A cast cover is screwed to the flat back of a motor, and coolant spray must stay out of the joint (IP65). Please design the seal; 20,000 a year, working warm and now and then oily.

Sizes are from the motor's axis, y up. The cover's face is sunk 1.2 mm for the seal, and the metal beside it touches the motor. The sunk area joins three shapes: a circle 77 across; a band 41 wide from y = -42 to +57.5; and a band 41 high from x = -42 to +42.

Inside it the cover is hollow: a 70 mm bore, and a chamber 35.4 wide from y = -39.4 to +49.5. A round pilot on the motor, 69.6 across, passes through. The encoder's lead runs up the chamber and must not catch. The cover comes off for service.

Flat NBR sheet withstands oil, and a steel-rule die cuts this outline in one stroke.

The metal stops fix the gap at 1.2 mm, so thickness alone sets the squeeze. At 1.5 mm the rubber is pressed by 0.3 mm, a fifth, however hard the screws are turned, provided that it has room to spread, as reckoned below.

The outside follows the sunk area with 0.2 mm of play along the bands' long sides, which centre the sheet, and 0.7 mm round the circle, so the sheet drops in without buckling.

The opening is a 70.2 mm circle, which passes the pilot, joined to a slot 33.4 wide for the chamber. The slot's corners are rounded by 2 mm, so they do not start a tear when the gasket is lifted out. The narrowest land, round the circle, is 2.7 mm wide. Along the chamber's sides and foot the sheet reaches 1 mm over the hollow, so only 2.6 mm of it is pressed there.

The circle has more play than the bands because rubber yields only sideways, and beside the four metal stops it is shut in between the pilot and the edge of the sunk circle. With 0.2 mm of play there too, the land would be 3.2 mm wide: 3.2 x 1.5 = 4.8 mm² of rubber in 3.7 x 1.2 = 4.4 mm² of room, so the metal might not close. The outside circle is therefore 75.6 mm across, and the land's 2.7 x 1.5 = 4.1 mm² fits.

The model, in build123d:

```python
"""Cover gasket."""

import math
from build123d import *

GASKET_T = 1.5
GASKET_PLAY = 0.2
GASKET_ROUND_PLAY = 0.7  # round the circle, where the rubber is shut in and needs room to spread
GASKET_SEAT_W, GASKET_SEAT_D = 41, 77
COVER_BORE = 70
COVER_HALF = 42
BOSS_W = 40.6
BOSS_TOP = 57.5
BOSS_WALL = 2.6
BOSS_ROOF = 8


def outline(points, plane=Plane.XY):
    """A polygon as a sketch; a third number rounds that corner."""
    with BuildSketch() as shape:
        corners = [p[:2] for p in points]
        clockwise = sum((b[0] - a[0]) * (b[1] + a[1]) for a, b in zip(corners, corners[1:] + corners[:1])) > 0
        Polygon(*(corners[::-1] if clockwise else corners), align=None)
        for radius in sorted({p[2] for p in points if len(p) > 2 and p[2]}):
            spots = [p[:2] for p in points if len(p) > 2 and p[2] == radius]
            fillet([v for v in shape.vertices() if any(math.dist((v.X, v.Y), s) < 1e-5 for s in spots)], radius)
    return plane * shape.sketch


def rectangle(x0, x1, y0, y1, radius=0):
    return [(x0, y0, radius), (x1, y0, radius), (x1, y1, radius), (x0, y1, radius)]


def gasket_seat(play=0, round_play=0):
    """The cover's seat is sunk for the gasket, all but the pads that its screws draw onto the motor's back."""
    half = GASKET_SEAT_W / 2 - play
    with BuildSketch() as seat:
        Circle(GASKET_SEAT_D / 2 - round_play)
        add([outline(rectangle(-half, half, -COVER_HALF, BOSS_TOP)), outline(rectangle(-COVER_HALF, COVER_HALF, -half, half))])
    return seat.sketch


def cover_gasket_faces():
    """The gasket's outside, and its opening."""
    half = BOSS_W / 2 - BOSS_WALL - 1
    with BuildSketch() as opening:
        Circle(COVER_BORE / 2 + 0.1)
        add(outline(rectangle(-half, half, BOSS_WALL + 1 - COVER_HALF, BOSS_TOP - BOSS_ROOF, 2)))
    return gasket_seat(GASKET_PLAY, GASKET_ROUND_PLAY), opening.sketch


outside, opening = cover_gasket_faces()
with BuildPart() as gasket:
    with BuildSketch():
        add(outside)
        add(opening, mode=Mode.SUBTRACT)
    extrude(amount=GASKET_T)

result = gasket.part
```
